At the top of a robot's post, two upright steel tubes end 3 mm below the seat of a screen housing, and something must join them and hold the housing. From the centre of the housing's four M5 screws, which are at 77 mm sideways and 9.5 fore and aft: the tubes, 30 wide and 40 deep, stand 50 mm to each side; the post's cover is 187 mm wide inside, and its rounded corners begin 19.5 mm ahead. The cover slides on from the front. Its rear lips end 45 mm below the seat and must pass underneath, and an M6 screw on each side, 21 mm below the seat, holds it. Cables rise through the middle in a bush for a 20 mm hole. People push the robot by the housing with up to 100 N, 190 mm above the seat. We need 600 a year, as the rear post takes the same piece under a cap.

Steel tubes call for a steel bracket, which can be welded straight onto them. A U folded from 3 mm sheet gives the seat on top and a flat side for each cover screw.

It is 187 mm wide, to back the cover's sides, and 37 mm deep, so its front edge stops 1 mm short of the rounded corners. The legs are 40 mm long and leave 5 mm for the cover's lips to pass below.

A push of 100 N at 190 mm is 19 N m. The housing tips about the bracket's edge, 28 mm from the far pair of screws, so each of those pulls with 340 N. The screw lies 12 mm out from the tube, and the leg beyond it hangs free, so the seat is a cantilever: 4.1 N m at the tube's side, on half the depth, gives about 150 MPa, under two thirds of the yield.

The M5 and M6 threads are pressed-in nuts, fitted before welding, since the closed post leaves no room for a spanner.

The part in build123d (millimetres):

```python
"""Head bracket."""

from functools import cache
from math import radians, tan
from build123d import *

def both(v):
    return (-v, v)


def grid(xs, ys):
    return [(x, y) for x in xs for y in ys]


COVER_T, PLATE_T = 1.5, 3
STEEL_BEND = 3
CLINCH = {3: (4.2, 6.3, 1.5), 4: (5.4, 7.9, 2), 5: (6.4, 8.7, 2), 6: (8.7, 11, 4)}  # self-clinching nuts: hole, body, height
GROMMET_HOLE = 20
COLUMN_W = 190
COLUMN_TOP = 1085
SIDE_SCREW_Z = 1064
BRACKET_D = 37
BRACKET_H = 40
HEAD_HOLES = grid(both(77), both(9.5))
UP = (0, 0, 1)
RIGHT = (1, 0, 0)


def facing(x, y, z, way=UP):
    """The place at x, y, z whose z axis points that way."""
    return Plane((x, y, z), (0, 1, 0) if way[0] else (1, 0, 0), way).location


def folded(points, t, radii):
    """Section of a folded sheet: one face runs through the points with these radii, and the metal lies to its left."""
    p = [Vector(point) for point in points]
    with BuildSketch() as section:
        with BuildLine():
            at = p[0]
            for corner, ahead, radius in zip(p[1:], p[2:], radii if isinstance(radii, (list, tuple)) else [radii] * len(p)):
                before, after = (corner - at).normalized(), (ahead - corner).normalized()
                reach = radius * tan(radians(before.get_angle(after)) / 2)
                flat, at = Line(at, corner - before * reach), corner + after * reach
                TangentArc(flat @ 1, at, tangent=before)
            Line(at, p[-1])
            offset(amount=t, side=Side.LEFT)
        make_face()
    return section.sketch


def holes(*groups):
    """Round holes for a flat outline: each group is a diameter and its places."""
    with BuildSketch() as pattern:
        for d, places in groups:
            with Locations(*places):
                Circle(d / 2)
    return pattern.sketch


@cache
def make_head_bracket():
    """Caps the spine; z = 0 is the seat of the head or the post cap."""
    x = COLUMN_W / 2 - COVER_T
    with BuildPart() as bracket:
        extrude(Plane.XZ * folded([(x, -BRACKET_H), (x, 0), (-x, 0), (-x, -BRACKET_H)], PLATE_T, STEEL_BEND + PLATE_T), BRACKET_D / 2, both=True)
        extrude(holes((CLINCH[5][0], HEAD_HOLES), (GROMMET_HOLE, [(0, 0)])), -PLATE_T, mode=Mode.SUBTRACT)
        with Locations(facing(0, 0, SIDE_SCREW_Z - COLUMN_TOP, RIGHT)):
            Cylinder(CLINCH[6][0] / 2, COLUMN_W, mode=Mode.SUBTRACT)
    return bracket.part


result = make_head_bracket()
```
